The motor of our 90,000 rpm vacuum pump has a two-pole samarium-cobalt ring on its shaft, 14 mm outside, 8 mm inside and 16 mm long. The material is brittle, with a tensile strength of roughly 35 MPa. Please design the part that keeps it from bursting.

The magnet's upper end rests against a 15 mm shaft shoulder; its lower end is free. Round it is the fixed motor core with a 16.5 mm bore. Leave at least 0.6 mm of running gap there, because the rotor is lowered through this bore at assembly. The field between magnet and core must not be short-circuited.

The rotor can reach 120 °C in backing vacuum, and the magnet must still be under pressure then. Magnets can be chilled for fitting, before they go on the shaft. We need 1,500 a year.

At full speed the bare magnet would see 8,400 x 9,425² x (3.3 x 0.007² + 0.7 x 0.004²) / 4 = 32 MPa of tension at its bore. That leaves almost nothing below its strength, so it needs pressure from outside before it spins.

A plain ring does this. Its bore is 13.97 mm, 0.03 mm smaller than the magnet. If the ring took the whole misfit, its stress would be 0.03 / 14 x 114,000 = 244 MPa, which grade 5 titanium carries easily. Titanium is also non-magnetic; a magnetic steel ring would lead the field from pole to pole inside itself.

The outside is 15 mm, level with the shaft's shoulder. That makes the wall about 0.5 mm and leaves 0.75 mm to the motor core. A thicker wall would use up the running gap.

The ring is as long as the magnet, 16 mm, so no end of it is left unsupported. It is turned, with 0.1 mm edge breaks, and fitted at 300 °C over the chilled magnet.

The model, in FreeCAD:

```python
"""Magnet sleeve."""

import FreeCAD as App
import Part
from FreeCAD import Vector

CAN_SHRINK = 0.03
CORE_L = 16
CAN_D = 15
SHAFT_D = 14


def tube(d, bore, length, edge):
    """Plain ring with broken edges."""
    ring = Part.makeCylinder(d / 2, length).cut(Part.makeCylinder(bore / 2, length))
    rims = [e for e in ring.Edges if isinstance(e.Curve, Part.Circle)]
    return ring.makeChamfer(edge, rims)


result = tube(CAN_D, SHAFT_D - CAN_SHRINK, CORE_L, 0.1)
Part.show(result)
```
